- Carries a current-meter head ahead of a mooring wire, and swings aside by hand, at least 90°, so the wire can be laid in.
- Datum: wire axis at mid-height; x aft, y to starboard.
- Two fixed legs at y ±34 end in tongues 21 mm wide and 45 high, rounded about vertical axes at x −42; from x −31 aft the legs are 89 mm high. The port axis is the hinge, with a 4.5 mm hole. The starboard tongue has a 6.2 mm blind hole from below, for a lock.
- Head: flange 62 x 5 mm with its front at x −82, four M6 screws on a 45 mm circle, 16 mm stem running aft to x −40. It weighs 0.55 kg and reaches 355 mm forward.
- A 10 mm hose leaves the stem downward and to port. It has no plug.
- The lock is worked often at sea.
- Sea water to 6,000 m; 20 a year.

The bridge is a U, 89 mm wide and high, milled from an HDPE block. Its front is 26 mm thick. The head's flange lies flush in a 5 mm recess, which leaves 21 mm behind it for the M6 threads.

Each side is slotted 45.2 mm high, so cheeks 22 mm thick hold the tongue above and below. On the port side they are rounded about the hinge, or their corners would jam against the leg. The hinge is a long M4 screw, threaded into the lower cheek.

Frequent use would wear a plastic thread, so the lower starboard cheek has an M10 thread for a steel insert. The lock screw's head seats on that insert, with no plastic in its grip.

An 11 mm slot runs from the stem's bore between the flange screws and out through the lower edge. The hose is laid in sideways. The edges along top and bottom have 8 mm radii.

The model, in build123d:

```python
"""Bracket bridge."""

from dataclasses import dataclass, replace
from math import cos, radians, sin
from build123d import *

BRACKET_W, BRACKET_H, BRACKET_FRONT, BRIDGE_T, BRACKET_EDGE, BRACKET_R = 89, 89, -82, 26, 8, 12
LEG_T, BRACKET_SCREW_X, TONGUE_H, HINGE_PLAY = 21, -42, 45, 0.5  # the port screw is the hinge, the starboard screw its lock
LOCK_RECESS = 6.5
INSERT_D = 10
HINGE_R = LEG_T / 2 + HINGE_PLAY
LEG_JOINT_X = BRACKET_SCREW_X + HINGE_R
HOSE_SLOT_W, HOSE_SLOT_Y = 11, 16  # the hose is laid into the bridge from below
LEG_Y = (BRACKET_W - LEG_T) / 2
STING_FLANGE_D, STING_FLANGE_T, STING_PCD = 62, 5, 45
STING_SEAT = BRACKET_FRONT + STING_FLANGE_T  # the flange lies flush in the bridge
STEM_D = 16
BULKHEAD_D = 11.11
BULKHEAD_PITCH = 1.27
NUT_THREAD_D = 15.88
NUT_PITCH = 1.41
PITCH = {3: 0.5, 4: 0.7, 5: 0.8, 6: 1, 8: 1.25, 10: 1.5, BULKHEAD_D: BULKHEAD_PITCH, NUT_THREAD_D: NUT_PITCH}
CLEAR = {3: 3.4, 4: 4.5, 5: 5.5, 6: 6.6, 8: 9, 10: 11}
CORE = {3: 2.5, 4: 3.3, 5: 4.2, 6: 5, 8: 6.8, 10: 8.5, BULKHEAD_D: 9.9}
HEAD = {3: 5.5, 4: 7, 5: 8.5, 6: 10, 8: 13, 10: 16}
X = Vector(1, 0, 0)
Z = Vector(0, 0, 1)
STANDING = (Align.CENTER, Align.CENTER, Align.MIN)


@dataclass
class Bore:
    """A drilled hole: its mouth, its direction, and what is done to it."""

    at: Vector
    along: Vector
    d: float
    depth: float
    through: bool = False
    tap: float = 0
    thread: float = 0
    sink: float = 0
    recess: tuple = ()
    reamed: bool = False


def plain(at, along, d, depth, through=True, reamed=False):
    return Bore(Vector(at), Vector(along), d, depth, through, reamed=reamed)


def clear(at, along, m, depth, sunk=False, recess=0):
    """A clearance hole for a screw of size m, countersunk or counterbored if asked."""
    return Bore(Vector(at), Vector(along), CLEAR[m], depth, True, sink=2.3 * m * sunk, recess=(HEAD[m] + 1, recess) if recess else ())


def tapped(at, along, m, thread, through=False):
    return Bore(Vector(at), Vector(along), CORE[m], thread if through else thread + 2.5 * PITCH[m], through, m, thread)


def drill(holes):
    """Cuts the holes in the part that is being built."""
    for h in holes:
        with Locations(Plane(h.at, z_dir=h.along)):
            if h.tap:
                rod(h.tap, -0.5, h.thread + 0.5 * h.through, Mode.SUBTRACT)
            if not (h.tap and h.through):
                rod(h.d, -0.5, h.depth + 0.5 * h.through, Mode.SUBTRACT)
            if h.sink:
                Cone(h.sink / 2, h.d / 2, (h.sink - h.d) / 2, align=STANDING, mode=Mode.SUBTRACT)
            if h.recess:
                rod(h.recess[0], -0.5, h.recess[1], Mode.SUBTRACT)


def rod(d, z0, z1, mode=Mode.ADD):
    """A cylinder along z, from z0 to z1."""
    with Locations((0, 0, min(z0, z1))):
        Cylinder(d / 2, abs(z1 - z0), align=STANDING, mode=mode)


def slab(xs, ys, zs, mode=Mode.ADD):
    with Locations((min(xs), min(ys), min(zs))):
        Box(abs(xs[1] - xs[0]), abs(ys[1] - ys[0]), abs(zs[1] - zs[0]), align=Align.MIN, mode=mode)


def polar(r, angle, z=0):
    return Vector(r * cos(radians(angle)), r * sin(radians(angle)), z)


def circle_of(r, count, z=0, first=0):
    return [polar(r, first + 360 * k / count, z) for k in range(count)]


def u_outline(front, back, width, inner_front, inner_width, radius, inner_radius):
    """A U that opens toward +x."""
    with BuildSketch() as outline:
        with Locations((front, 0)):
            RectangleRounded(2 * width, width, radius, align=(Align.MIN, Align.CENTER))
        with Locations((inner_front, 0)):
            RectangleRounded(2 * width, inner_width, inner_radius, align=(Align.MIN, Align.CENTER), mode=Mode.SUBTRACT)
        with Locations((back, 0)):
            Rectangle(3 * width, 2 * width, align=(Align.MIN, Align.CENTER), mode=Mode.SUBTRACT)
    return outline.sketch


def long_edges(part, back):
    """The edges of top and bottom, but for those across the ends at x = back."""
    levels = part.edges().group_by(Axis.Z)
    return (levels[0] + levels[-1]).filter_by(lambda e: e.center().X < back - 0.01)


def bridge_screw_holes():
    """For the hinge screw's head, from above; the lock's insert, from below; and the hinge screw's thread."""
    cheek = (BRACKET_H - TONGUE_H) / 2
    insert = replace(tapped((BRACKET_SCREW_X, LEG_Y, -BRACKET_H / 2), Z, INSERT_D, cheek, True), recess=(HEAD[6] + 1, LOCK_RECESS))
    return [clear((BRACKET_SCREW_X, -LEG_Y, BRACKET_H / 2), -Z, 4, cheek, recess=4.5), insert, tapped((BRACKET_SCREW_X, -LEG_Y, -TONGUE_H / 2), -Z, 4, 15)]


def bridge_face_holes():
    flange = [tapped((STING_SEAT, p.X, p.Y), X, 6, 16.5) for p in circle_of(STING_PCD / 2, 4)]
    return [plain((STING_SEAT, 0, 0), X, STEM_D + 0.5, BRIDGE_T - STING_FLANGE_T), *flange]


def flange_recess():
    with BuildSketch(Plane.YZ.offset(BRACKET_FRONT)) as recess:
        Circle(STING_FLANGE_D / 2 + 0.2)
    return recess.sketch


def bridge_outline(back=LEG_JOINT_X):
    return u_outline(BRACKET_FRONT, back, BRACKET_W, BRACKET_FRONT + BRIDGE_T, BRACKET_W - 2 * LEG_T, BRACKET_R, 9)


def knuckle_corners():
    """What is cut from the port cheeks, to round them about the hinge."""
    with BuildSketch() as corners:
        with Locations((BRACKET_SCREW_X, -LEG_Y)):
            Rectangle(LEG_T, 2 * LEG_T, align=(Align.MIN, Align.CENTER))
            Circle(LEG_T / 2, mode=Mode.SUBTRACT)
    return corners.sketch


def hose_slot():
    """From the stem's bore, between the flange's screws, down through the bridge's edge."""
    knee = (HOSE_SLOT_Y, -HOSE_SLOT_Y)
    with BuildSketch(Plane.YZ.offset(BRACKET_FRONT)) as slot:
        SlotCenterPoint((knee[0] / 2, knee[1] / 2), knee, HOSE_SLOT_W)
        SlotCenterPoint((HOSE_SLOT_Y, (knee[1] - BRACKET_H / 2) / 2), knee, HOSE_SLOT_W)
    return slot.sketch


with BuildPart() as bridge:
    extrude(bridge_outline(), BRACKET_H / 2, both=True)
    fillet(long_edges(bridge, LEG_JOINT_X), BRACKET_EDGE)
    extrude(knuckle_corners(), BRACKET_H, both=True, mode=Mode.SUBTRACT)
    slab((BRACKET_SCREW_X - HINGE_R, 0), (-BRACKET_W, BRACKET_W), (-TONGUE_H / 2 - 0.1, TONGUE_H / 2 + 0.1), Mode.SUBTRACT)
    extrude(hose_slot(), BRACKET_SCREW_X - BRACKET_FRONT, dir=X, mode=Mode.SUBTRACT)
    extrude(flange_recess(), STING_FLANGE_T, dir=X, mode=Mode.SUBTRACT)
    drill(bridge_screw_holes() + bridge_face_holes())

result = bridge.part
```
